- Needed: 100,000 a year, one per freezer box of 100 microtubes. It covers the tubes, and their caps are read through it.
- Datum: x = 0 mid-width; y = 0 centre of the tubes, + rearward; z = 0 the base's shoulder, 29 above the bench.
- Shoulder: 140 x 142 (y -72 to 70), corners R5. A lip stands 1 inside it, 3 high.
- Caps: up to z 21.4, and to 67.95 from centre at the sides and rear.
- Hinge pins: 3.5 diameter, at x ±54, y 74, z 0, with 11.6 free between lugs. Rear wall at y 70.
- Front ledge: z -2.8 to -1.4, edge at y -73.4, 19 clear between two ears. Ear slots 3.2 wide, 2.4 deep, at x ±12.25.
- Must stand open alone and also lie flat. Thumb opens it below 20 N; holds with a 5 N box hanging from it.
- Box above: ridge 0.3 high, 6.4 inside the outline.
- -80 to 121 °C, ethanol, bleach.

Reading caps and standing 121 °C lead me to clear polypropylene, injection moulded, with a plain 1.2 mm top and a 1.4 mm skirt. The ceiling at z 22.4 clears the caps by 1 mm, or slightly less at the edge of the gate dimple, which sinks between two caps. The top is sunk 0.3 mm to take the ridge of the next box.

Two C-shaped hooks snap over the pins: 3.0 mm mouths, then 3.8 bores that run free. Each has a toe reaching 4.3 mm from the axis. The wall is only 4.0 away, so the opened lid leans on its toes at about 110°, and a push takes them past so that it lies flat. Side cores form the bores.

At the front a 1.7 mm thick tab acts as the spring. Its barb reaches 1 mm under the ledge, with a 40° ramp for closing and a 30° holding face that lets a thumb release it. Pegs on either side enter the ear slots first and steady the skirt. A window above the barb lets the mould form its top without another slide.

CAD program (build123d, mm):

```python
"""Lid."""

from math import cos, radians, sin, tan
from build123d import *

SIDE = 140  # where base and lid meet
HALF = SIDE / 2
SWING = 2  # added in front of the grid, where the skirt swings in over the caps as the lid shuts
FRONT = -HALF - SWING
CORNER_R = 5
SHOULDER_Z = 29  # the lid's edge lands here
INSIDE_H = 50  # over a cryovial of 49
DRAFT = 1
CORE_DRAFT = 0.5  # the hooks' bores, the pegs, the tab's faces and the window
SHUT_OFF = 3  # draft where the cavity's steel passes the core's
WELL_D, WELL_H = 3.5, 0.5  # a dimple sinks each gate's stub
FOOT_H = 0.3
FLOOR_T = 1.1
FLOOR_Z = FOOT_H + FLOOR_T
LIP_H, LIP_INSET = 3, 1
LID_WALL, LID_TOP = 1.4, 1.2
PANEL_INSET, PANEL_R = 6, 2  # the top is sunk by the height of a foot
CEILING_Z = FLOOR_Z + INSIDE_H - SHOULDER_Z
PANEL_Z = CEILING_Z + LID_TOP
LID_H, LID_R = PANEL_Z + FOOT_H, 1.8
GATE_Y = HALF - PANEL_INSET + WELL_D / 2 + 0.2  # in the thicker border behind the panel, off the window
RIM_PLAY = 0.25  # round and over the lip
RIM_LEAD, RIM_SLOPE = 0.35, 20  # the skirt's inner edge and the rebate's step slide over the lip and over leaning caps
HINGE_X, HINGE_OUT = 54, 4  # the axis lies in the shoulder's plane
HINGE_Y = HALF + HINGE_OUT
PIN_D, PIN_PLAY = 3.5, 0.3  # the hook runs free on its pin
HOOK_W = 11
ARM_T, ARM_R, ARM_GAP, GUSSET_T, GUSSET_H = 1.4, 0.8, 1.1, 1, 7  # tie the hook to the skirt above its rebate
HOOK_T, HOOK_MOUTH, HOOK_THROAT, HOOK_LEAD = 1.2, 3, 1.4, 30  # the lead-in starts HOOK_THROAT under the axis
HOOK_TURN = 50  # the mouth faces down and forward by this much
BORE_R = (PIN_D + PIN_PLAY) / 2
HOOK_R = BORE_R + HOOK_T
TOE_R, TOE_PASS = 0.5, 0.3  # the pin's play takes half of TOE_PASS, and jaw, pin and wall give the rest
TOE_ANGLE = 31  # from straight down; the lid comes to rest 11 degrees before the toes point at the wall
TOE_ARM = HINGE_OUT + TOE_PASS - TOE_R
CATCH_W = 30
CATCH_Z = 26.2
LEDGE_OUT = 1.4  # its underside is square
EAR_W = 5.5
EAR_X = (CATCH_W - EAR_W) / 2
PEG_W, PEG_T, PEG_DROP = 2.6, 2, 7
PEG_PLAY = 0.2
PEG_LEAD = 1.5
PEG_SLOPE = 20
TAB_W = 18.5  # between the ears
TAB_T, TAB_PLAY, TAB_KNEE, TAB_R = 1.7, 0.3, 6, 2
THUMB_OUT, THUMB_DROP, THUMB_T = 4.5, 8.5, 1.2  # the tab's end flares out as a thumb lip
ROOT_Z, ROOT_T, ROOT_R = 6, 2.2, 0.5  # the bar that the tab hangs from
BARB_W, BARB_CATCH, BARB_LAND, BARB_PLAY = 6, 1, 0.4, 0.2
BARB_RAMP, BARB_BACK = 40, 30  # the lead-in from upright, and the holding face from level
TAB_Y = FRONT - LEDGE_OUT - TAB_PLAY  # inner face
BARB_Y = FRONT - LEDGE_OUT + BARB_CATCH
BARB_Z = CATCH_Z - BARB_PLAY - SHOULDER_Z  # holding face, under the ledge's edge


def lean(height, angle):
    """How far a face at this angle leans over this height."""
    return height * tan(radians(angle))


def outline(inset=0, radius=None):
    """The box's outline, moved inward."""
    with Locations((0, -SWING / 2)):
        RectangleRounded(SIDE - 2 * inset, SIDE + SWING - 2 * inset, radius or CORNER_R - inset)


def well(y, outside, inside):
    """Sinks a floor or top, whose faces lie at these heights, round its gate."""
    way = 1 if inside > outside else -1
    for z, mode in ((inside, Mode.ADD), (outside, Mode.SUBTRACT)):
        with Locations(Plane((0, y, z), z_dir=(0, 0, way))):
            Cone(WELL_D / 2, WELL_D / 3, WELL_H, align=(Align.CENTER, Align.CENTER, Align.MIN), mode=mode)


def mouth():
    """The hook's bore, throat and lead-in, which a side core forms from +x; the sizes hold in the hook's middle."""
    with BuildPart() as room:
        with BuildSketch(Plane.YZ.offset(HOOK_W / 2)):
            Circle(BORE_R)
            Rectangle(HOOK_MOUTH, HOOK_R, align=(Align.CENTER, Align.MAX))
            with Locations((0, -HOOK_THROAT)):
                Trapezoid(HOOK_MOUTH + 2 * lean(HOOK_R, HOOK_LEAD), HOOK_R, 90 - HOOK_LEAD, align=(Align.CENTER, Align.MAX))
            offset(amount=lean(HOOK_W / 2, CORE_DRAFT), kind=Kind.INTERSECTION)
        extrude(amount=-HOOK_W, taper=CORE_DRAFT)
    return room.part.rotate(Axis.X, -HOOK_TURN)


def hook():
    """A C whose outer jaw springs over the pin and reaches under it; y = 0 on its axis."""
    face, skirt = -HINGE_OUT - lean(GUSSET_H, DRAFT), -HINGE_OUT - LID_WALL / 3
    toe_y, toe_z = TOE_ARM * sin(radians(TOE_ANGLE)), -TOE_ARM * cos(radians(TOE_ANGLE))
    with BuildPart() as clip:
        with BuildSketch(Plane.YZ.offset(HOOK_W / 2)):
            Polygon((skirt, HOOK_R), (0, HOOK_R), (skirt, GUSSET_H), align=None)
        extrude(amount=-GUSSET_T)
        mirror(about=Plane.YZ)
        with BuildSketch(Plane.YZ) as section:
            # Arm, ring and toe
            Polygon((skirt, 0), (0, 0), (0, HOOK_R), (face, HOOK_R), (face, HOOK_R + 2 * ARM_R), (skirt, HOOK_R + 2 * ARM_R), align=None)
            fillet(section.vertices().group_by(Axis.Y)[1].sort_by(Axis.X)[0], ARM_R)
            Circle(HOOK_R)
            Polygon((0, 0), (0, -HOOK_R), (toe_y, toe_z - TOE_R), (toe_y + TOE_R, toe_z), (HOOK_R, 0), align=None)
            with Locations((toe_y, toe_z)):
                Circle(TOE_R)
            with Locations((ARM_GAP / 2 - HINGE_OUT, HOOK_R - ARM_T)):
                SlotOverall(2 * HOOK_R, ARM_GAP, rotation=90, align=(Align.MAX, Align.CENTER), mode=Mode.SUBTRACT)
        extrude(amount=HOOK_W / 2, both=True)
        add(mouth(), mode=Mode.SUBTRACT)
    return clip.part


def yoke():
    """Two pointed pegs, on ribs that a bar joins; the bar carries the tab."""
    with BuildPart() as frame:
        with BuildSketch(), Locations((0, FRONT - PEG_PLAY - PEG_T)):
            Rectangle(2 * EAR_X + PEG_W, PEG_T + PEG_PLAY + LID_WALL / 3, align=(Align.CENTER, Align.MIN))
        extrude(amount=ROOT_Z + ROOT_T, taper=DRAFT)
        fillet(frame.edges().group_by(Axis.Z)[-1].filter_by(Axis.Y), ROOT_T)
        with BuildPart(mode=Mode.SUBTRACT) as pocket:
            with BuildSketch(), Locations((0, FRONT)):
                Rectangle(2 * EAR_X - PEG_W, THUMB_OUT, align=(Align.CENTER, Align.MAX))
            extrude(amount=ROOT_Z, taper=SHUT_OFF)
            fillet(pocket.edges().group_by(Axis.Z)[-1], ROOT_R)
        with BuildSketch(), Locations((0, FRONT - PEG_PLAY - PEG_T / 2)), GridLocations(2 * EAR_X, 0, 2, 1):
            Rectangle(PEG_W, PEG_T)
        extrude(amount=PEG_LEAD - PEG_DROP, taper=CORE_DRAFT)
        extrude(frame.faces().group_by(Axis.Z)[0], amount=PEG_LEAD, taper=PEG_SLOPE)
    return frame.part


def window():
    """The opening in the bar, through which the mould forms the top of the barb."""
    top, heel, tip = ROOT_Z + 2 * ROOT_T, BARB_Z + lean(TAB_PLAY, BARB_BACK), BARB_Z - lean(LEDGE_OUT, BARB_BACK)
    back = lean(-tip, SHUT_OFF)  # under the skirt's edge, steel shuts on steel
    with BuildPart() as opening:
        with BuildSketch(Plane.YZ):
            Polygon((TAB_Y, heel), (FRONT - back, tip + lean(back, BARB_BACK)), (FRONT, 0), (FRONT + lean(top, DRAFT), top), (TAB_Y - lean(top - heel, CORE_DRAFT), top), align=None)
        extrude(amount=TAB_W / 2, both=True)
        with BuildSketch(Plane.XZ):
            wide = BARB_W / 2 + lean(top - tip, SHUT_OFF)
            Polygon((-BARB_W / 2, tip), (BARB_W / 2, tip), (wide, top), (-wide, top), align=None)
        extrude(amount=SIDE, mode=Mode.INTERSECT)
    return opening.part


def tab_outline():
    """The tab, seen from the front."""
    with Locations((0, ROOT_Z)):
        Trapezoid(TAB_W, ROOT_T, 90 - SHUT_OFF, align=(Align.CENTER, Align.MIN))
        Trapezoid(TAB_W, ROOT_Z + THUMB_DROP, 90 - SHUT_OFF, rotation=180, align=(Align.CENTER, Align.MIN))


def latch():
    """A springy tab that hangs in front of the skirt, with a barb on its inner face and a thumb lip at its end."""
    outer, top, end = TAB_Y - TAB_T, ROOT_Z + ROOT_T, TAB_Y - THUMB_OUT
    with BuildPart() as tab:
        with BuildSketch(Plane.YZ) as section:
            Polygon((FRONT - TAB_T / 2, top), (outer + lean(top, CORE_DRAFT), top), (outer - lean(TAB_KNEE, CORE_DRAFT), TAB_T / 2 - TAB_KNEE), (end, THUMB_T - THUMB_DROP),
                    (end, -THUMB_DROP), (end + TAB_T, -THUMB_DROP), (TAB_Y - lean(TAB_KNEE + BARB_Z, CORE_DRAFT), -TAB_KNEE),
                    (TAB_Y + lean(ROOT_Z - BARB_Z, CORE_DRAFT), ROOT_Z), (FRONT - TAB_T / 2, ROOT_Z), align=None)
            rows = section.vertices().group_by(Axis.Y)
            fillet([*rows[0], *rows[1], rows[-2].sort_by(Axis.X)[0]], ROOT_R)
            fillet(section.vertices().group_by(Axis.Y)[-1].sort_by(Axis.X)[0], TAB_T)
        extrude(amount=TAB_W / 2, both=True)
        with BuildSketch(Plane.XZ) as front:
            tab_outline()
            fillet(front.vertices().group_by(Axis.Y)[0], TAB_R)
        extrude(amount=SIDE, mode=Mode.INTERSECT)
        add(yoke())
        add(window(), mode=Mode.SUBTRACT)
        with BuildSketch(Plane.YZ):
            heel, crest = TAB_Y - TAB_T / 4, BARB_Z - lean(BARB_CATCH, BARB_BACK)
            Polygon((heel, crest + lean(BARB_Y - heel, BARB_BACK)), (heel, crest - BARB_LAND - lean(BARB_Y - heel, 90 - BARB_RAMP)), (BARB_Y, crest - BARB_LAND), (BARB_Y, crest), align=None)
        extrude(amount=BARB_W / 2, both=True)
    return tab.part


with BuildPart() as room:
    with BuildSketch():
        outline(LID_WALL)
    extrude(amount=CEILING_Z, taper=DRAFT)
    fillet(room.faces().sort_by(Axis.Z)[-1].edges(), LID_R - LID_TOP)
    # Rebate for the base's lip, with a slope at its mouth and at its step
    inset, depth = LIP_INSET - RIM_PLAY, LIP_H + RIM_PLAY
    with BuildSketch():
        outline(inset)
    extrude(amount=depth, taper=DRAFT)
    with BuildSketch():
        outline(inset - RIM_LEAD)
    extrude(amount=LIP_H, taper=RIM_SLOPE)
    with BuildSketch(Plane.XY.offset(depth)):
        outline(inset + lean(depth, DRAFT))
    extrude(amount=LIP_H, taper=RIM_SLOPE)
with BuildPart() as lid:
    with BuildSketch():
        outline()
    extrude(amount=LID_H, taper=DRAFT)
    fillet(lid.faces().sort_by(Axis.Z)[-1].edges(), LID_R)
    add(room, mode=Mode.SUBTRACT)
    with BuildSketch(Plane.XY.offset(LID_H)):
        outline(PANEL_INSET, PANEL_R)
    extrude(amount=-FOOT_H, taper=RIM_SLOPE, mode=Mode.SUBTRACT)
    well(GATE_Y, LID_H, CEILING_Z)
    add(latch())
    right = Pos(HINGE_X, HINGE_Y) * hook()
    add(right)
    mirror(right, about=Plane.YZ)

result = lid.part
```
